Please design the locking piece for a hand-set slide that holds a patient's knee support. The slide has a 6 mm steel plate with a 6.6 mm slot. Along the slot are round notches, 10.4 mm in diameter and 7.5 mm apart, cut right through.

A wing knob with an M6 × 16 stud passes through the slot and screws into a second 6 mm plate behind. The knob's face is 13 mm across. Your piece sits on the stud between knob and slotted plate. Tightened, it must lock the slide in a notch by shape, not by friction; as the knob is undone, it must lift out with the knob. At least 1 mm of stud should still pass the second plate.

The load is 300 N along the slot, at every step of the exercise. Therapists reset it several times a day, indoors. Volume: 400 a year.

The notches overlap, because they are 10.4 mm wide at a 7.5 mm pitch. Between two of them the slot narrows to about 7.2 mm, and a round nose larger than that cannot pass.

I turn the collar from S235 bar and zinc plate it.

- The nose is 10 mm in diameter, 0.4 less than the notch, so it drops in easily by hand. A 0.5 mm chamfer guides it.
- It is 3 mm long, half the plate's thickness. Three turns of the M6 knob lift it clear.
- The neck is open over 7.2 mm of the nose's 10 mm, so only 2.8 mm of its width bears. The 300 N over 2.8 × 2.5 mm gives 43 MPa of mean pressure, well below the 235 MPa at which S235 yields. The contact at the notch's corners is sharper, but the load is small.
- A 16 × 2 mm flange spans the notch and clamps on the plate round it.
- The bore is tapped M6. The collar is screwed up to the knob and locked there, so it rises with it.

Flange and two plates take 14 mm of the stud, which leaves 2 mm through.

The part in build123d (millimetres):

```python
"""Index collar. Screwed up to its knob, so that it lifts out of the notch as the knob is undone."""

from math import radians, sin, tan
from build123d import *

LEAD_IN = 0.5
COLLAR = (10, 3)
COLLAR_FLANGE = (16, 2)


def rounded_line(points, radii, closed=False):
    """A line through the points, each corner rounded by its radius."""
    points, runs, edges = [Vector(p) for p in points], [], []
    for i, (p, r) in enumerate(zip(points, radii)):
        if not r:
            runs.append((p, None, p))
            continue
        back, on = (points[i - 1] - p).normalized(), (points[(i + 1) % len(points)] - p).normalized()
        half = radians(back.get_angle(on)) / 2
        runs.append((p + back * (r / tan(half)), p + (back + on).normalized() * (r / sin(half) - r), p + on * (r / tan(half))))
    for i, (start, middle, end) in enumerate(runs):
        if middle is not None:
            edges.append(Edge.make_three_point_arc(start, middle, end))
        onward = runs[(i + 1) % len(runs)][0]
        if (closed or i < len(runs) - 1) and (onward - end).length > 1e-6:
            edges.append(Edge.make_line(end, onward))
    return Wire(edges)


def outline(*corners):
    """A face inside corners (u, v) or (u, v, radius)."""
    return Face(rounded_line([c[:2] for c in corners], [c[2] if len(c) > 2 else 0 for c in corners], closed=True))


def turned(*corners, mode=Mode.ADD):
    """Revolves corners (r, z) about z."""
    revolve(Plane.XZ * outline(*corners), Axis.Z, mode=mode)


(d, length), (flange, t) = COLLAR, COLLAR_FLANGE
with BuildPart() as piece:
    turned((3, 0), (flange / 2, 0), (flange / 2, t), (d / 2, t), (d / 2, t + length - LEAD_IN), (d / 2 - LEAD_IN, t + length), (3, t + length))

result = piece.part
```
